- Output face of a 210 kg robot, to which users bolt their tools.
- Datum: the last gear's case seat, z toward the tool.
- Gear output: Ø146 disc with its face at z 46. It has twelve M10 threads on Ø104, the first at 15°, and an open oil bore in its middle, ringed by an O-ring of 55 mm bore.
- Tool face at z 63, to ISO 9409-1-125: Ø160 h8 spigot and Ø80 H7 bore, both 8 deep; eleven M10 and one Ø10 H7 pin hole at 0° on Ø125.
- A sprung gauge pin points inward at 0°, z 49, with its tip at radius 97. It springs over a gap of 2 mm, and needs a cone to find zero.
- Loads: 1.5 kNm of twist at peak; 210 kg centred 200 mm ahead and 150 mm aside.
- Tools are changed often. Dust and splashes. 2,000 a year.

Only 17 mm lie between gear and tool, and threads that are used often must last. I choose 42CrMo4, turned from a slug and blackened.

- At the back, a recess Ø146 and 3 mm deep centres the flange on the gear.
- The middle stays closed, 9 mm thick, and seals the gear's oil bore on its O-ring.
- The rim is Ø190, which brings it under the gauge pin. A small cone there marks zero.
- Twelve M10 screws hold the flange. Their heads sink 11 mm, to 1 mm below the tool face. At 43 kN each, friction carries 12 × 43 × 0.15 × 0.052 m = 4.0 kNm, 2.7 times the peak.
- These screws stand halfway between the tool's holes, which leaves about 4.7 mm of steel between counterbore and thread.

Counterbores, threads and pin hole are made in one set-up on the mill, so they agree with each other.

The part in OpenSCAD (millimetres):

```openscad
// Tool flange.

$fn = 96;
eps = 0.01;

FLANGE_X = 215;
PLAY = 0.06;
SCREW_CLEAR = 11; // M10

PIN_GAP = 2;
SHORT_REACH = 14;

OUT_D = 146; // output of the A6 reducer
FRONT = 46;
OUT_CIRCLE = 104;
OUT_COUNT = 12;
OUT_START = 15;
PILOT = 3; // depth of the recess that centres an output

A6_SEAT = 152;
A6_BRACKET_SEAT = [138, 103]; // forward, up
A6_CARTRIDGE = [63, 8];
FLANGE_Z = FLANGE_X - A6_SEAT;
FLANGE_D = 190;
FLANGE_CIRCLE = 125;
FLANGE_COUNT = 12;
CENTRING_D = 80;
SPIGOT_D = 160;
STEP_Z = FLANGE_Z - 8; // shoulder of the spigot and floor of the centring bore
EDGE = 0.8;

A6_NOTCH = [
    A6_BRACKET_SEAT[1] + A6_CARTRIDGE[1] - SHORT_REACH - PIN_GAP,
    0,
    A6_BRACKET_SEAT[0] + A6_CARTRIDGE[0] - A6_SEAT
];
SCREW_Z = FRONT + 6; // floor of the screws' counterbores
SCREW_SEAT_D = 17;
TAP_D = 10;

// A round piece from points (diameter, z).
module turned(profile) {
    rotate_extrude()
        polygon([for (p = profile) [p[0] / 2, p[1]]]);
}

// Places on a bolt circle.
module ring(circle, count, start = 0, z = 0) {
    for (k = [0 : count - 1])
        rotate([0, 0, start + 360 * k / count])
            translate([circle / 2, 0, z])
                children();
}

// The cone in which a zeroing gauge finds its deepest point.
module notch() {
    d = 8;
    depth = 1.5;
    translate([0, 0, 1])
        turned([[0, 0.2], [d, 0.2], [d, -depth], [0, -depth - 0.3 * d]]);
}

module tool_flange() {
    spigot = SPIGOT_D - PLAY / 2;
    back = FRONT - PILOT;
    turned([
        // outside
        [FLANGE_D - 2 * EDGE, back],
        [FLANGE_D, back + EDGE],
        [FLANGE_D, STEP_Z - EDGE],
        [FLANGE_D - 2 * EDGE, STEP_Z],
        [spigot, STEP_Z],
        [spigot, FLANGE_Z - EDGE],
        [spigot - 2 * EDGE, FLANGE_Z],
        // centring bore
        [CENTRING_D + 2 * EDGE, FLANGE_Z],
        [CENTRING_D, FLANGE_Z - EDGE],
        [CENTRING_D, STEP_Z],
        [0, STEP_Z],
        // recess for the reducer's output
        [0, FRONT],
        [OUT_D, FRONT],
        [OUT_D, back + EDGE],
        [OUT_D + 2 * EDGE, back]
    ]);
}

// Screws to the reducer, with their counterbores.
module flange_screws() {
    ring(OUT_CIRCLE, OUT_COUNT, OUT_START, SCREW_Z) {
        union() {
            cylinder(d = SCREW_SEAT_D, h = FLANGE_Z - SCREW_Z + 1);
            translate([0, 0, FRONT - SCREW_Z - eps])
                cylinder(d = SCREW_CLEAR, h = SCREW_Z - FRONT + 0.2);
        }
    }
}

// Eleven tapped holes and a reamed one, all through.
module flange_holes() {
    ring(FLANGE_CIRCLE, FLANGE_COUNT, 0, FRONT - eps)
        cylinder(d = TAP_D, h = FLANGE_Z - FRONT + 0.2);
}

difference() {
    tool_flange($fn = 360);
    flange_screws();
    flange_holes();
    translate(A6_NOTCH)
        rotate([0, 90, 0])
            notch();
}
```
